A 7 kg battery pack rolls on two pairs of bearings, and one bar across the pack joins each pair and carries cells and housing; with two packs to a robot, 400 bars are needed a year. From the pair's common axis and the pack's centre line, the housing's inner walls are at ±55 mm, an M6 stud comes in from each side to ±42.6, the cells end 12 mm to one side of the axis and an end wall starts 9 mm to the other, the cells' end frame has two uprights, 32 to 42 mm out, that reach to 6.2 mm from the axis on the cells' side and lean on the bar in a hit, and a 2 mm clamp plate lies 13 mm above the axis with M4 x 10 screws at ±26; a tray hangs on the bar by windows in its walls at ±53.7. When the robot runs into something, one bearing at 61 mm takes 230 N along the robot.

Every feature is a hole in a straight bar, so it is stock 20 x 12 mm flat bar in 6061, sawn, drilled and tapped.

The 12 mm width leaves 6 mm to the cells and 3 mm to the end wall. The end frame's uprights stand in those 6 mm, only 0.2 mm from the bar, so it can't grow on that side. The length is 109.8 mm, 0.2 less than the space between the walls. The studs can then draw the housing tight against the bar's ends.

The bar's top is the clamp's seat, 13 mm above the axis. The other 7 mm lie below it and leave 4 mm of metal under the M6 threads. These are 15 mm deep for 12.3 mm of stud. The M4 threads are 10 mm deep for 8 mm of screw. The end holes stop 36.9 mm from the middle, so they do not meet the M4 holes at 26.

The hit bends the bar outside the tray's wall with 230 x 7.4 = 1,700 N mm. Over about 470 mm³ beside the thread that is 4 MPa. Were the whole load to come in at an upright, 32 mm out at the least, the arm would be 61 - 32 = 29 mm: 230 x 29 = 6,700 N mm, or 14 MPa, and 6061-T6 yields at about 240. Room for threads sets the section, not strength.

The model, in FreeCAD:

```python
"""Cross bar. About the rollers' axis, y. It takes two roller studs and one end of the cell clamp."""

import FreeCAD as App
import Part
from FreeCAD import Vector

SHEET = 2
COLUMN_TAP = 15
PACK_Y = 57
ROLLER_Z = 75
CELL = (140, 100, 20)
CELL_PAD, PAD_SQUEEZE = (126, 96, 4), 1  # foam under and over each stack
CLAMP_SCREW_Y = 26
CLAMP_TAP = 10
CROSS_BAR, BAR_PLAY = (12, 20), 0.2
INNER_Y = PACK_Y - SHEET
STACK_Z = SHEET + CELL_PAD[2] - PAD_SQUEEZE
HOLD_Z = STACK_Z + 4 * CELL[2] + CELL_PAD[2] - PAD_SQUEEZE
PITCH = {3: 0.5, 4: 0.7, 5: 0.8, 6: 1, 8: 1.25}
Y = Vector(0, 1, 0)
Z = Vector(0, 0, 1)


def both_sides(points):
    return [*points, *((-x, -y) for x, y in points)]


def bore(shape, d, depth, point, z_dir):
    return shape.cut(Part.makeCylinder(d / 2, depth, point, z_dir * -1))


def tapped(shape, d, depth, point, z_dir):
    """A blind thread, and the tap drill's hole beyond it."""
    shape = bore(shape, d, depth, point, z_dir)
    return bore(shape, d - PITCH[d], depth + 3 * PITCH[d], point, z_dir)


CROSS_BAR_L, BAR_TOP = 2 * INNER_Y - BAR_PLAY, HOLD_Z - ROLLER_Z
CLAMP_SCREWS = both_sides([(0, CLAMP_SCREW_Y)])

bar = Part.makeBox(
    CROSS_BAR[0], CROSS_BAR_L, CROSS_BAR[1],
    Vector(-CROSS_BAR[0] / 2, -CROSS_BAR_L / 2, BAR_TOP - CROSS_BAR[1]),
)
for side in (-1, 1):
    bar = tapped(bar, 6, COLUMN_TAP, Vector(0, side * CROSS_BAR_L / 2, 0), Y * side)
for x, y in CLAMP_SCREWS:
    bar = tapped(bar, 4, CLAMP_TAP, Vector(x, y, BAR_TOP), Z)

result = bar
Part.show(result)
```
